On a ribbon printer's cabinet, this piece roofs the part to the left of the print column and also closes the side of the notch in which the column stands. Measured from the cabinet's left end and the front face of its 9.5 mm wall, the wall, the end tubes and a rear panel (outer face at 257 mm, rear posts to 260 mm) all end 980.1 mm above the floor; wall and rear panel stop at 328.1 mm with corners rounded to 3 mm, the column's seat plate starts there with its top at 910 mm, and the column itself starts at 354 mm. Ink and cleaning solvent may drip on it above live wiring, an operator may lean on it with 200 N, and the yearly need is 60.

Roof and notch side are one sheet with a single fold, so there is no seam along the upper edge where solvent could run down onto the wiring.

The top is 330 mm long and 260 mm deep, and so covers the wall, the end tubes, the rear panel and the rear post. The flange goes down 72 mm and stands on the edge of the seat plate, 24 mm clear of the column. The bend has an inside radius of 1.9 mm, which the 3 mm corners of wall and panel clear.

I use 1.9 mm DC01, laser-cut and folded. Even if its edges only rested, 200 N in the middle of the 245 mm span would bend it 0.148 × 200 × 245² / (210 000 × 1.9³) = 1.2 mm. It is welded to the frame and coated with it, which leaves no screw holes in the roof.

The part in OpenSCAD (millimetres):

```openscad
// Left top cover.
// x = 0 is the middle of the cabinet, 900 mm from its left end; y = 0 is the front face of the wall;
// z = 0 is the upper face of the roof, 982 mm above the floor.

$fn = 96;

SKIN = 1.9;
HALF_L = 900;
REAR_Y = 260;
TOP_Z = 982;
PRINT_X = -278;  // middle of column, table and squeegee stroke
NOTCH_HALF = 292;  // the column stands in a notch of the cabinet
SEAT_Z = 910;

// Points of an arc about a centre, from angle a to angle b.
function arc(centre, r, a, b) =
    let (steps = ceil($fn * abs(b - a) / 360))
    [for (k = [0 : steps])
        let (angle = a + (b - a) * k / steps)
        centre + r * [cos(angle), sin(angle)]];

// The section (x, z) of the bent sheet, with an inside radius of SKIN at the bend.
module section() {
    edge = PRINT_X - NOTCH_HALF;
    bend = [edge - 2 * SKIN, -2 * SKIN];
    polygon(concat(
        [[edge, SEAT_Z - TOP_Z]],
        arc(bend, 2 * SKIN, 0, 90),
        [[-HALF_L, 0], [-HALF_L, -SKIN]],
        arc(bend, SKIN, 90, 0),
        [[edge - SKIN, SEAT_Z - TOP_Z]]
    ));
}

module top_cover() {
    translate([0, REAR_Y, 0])
        rotate([90, 0, 0])
            linear_extrude(height = REAR_Y)
                section();
}

top_cover();
```
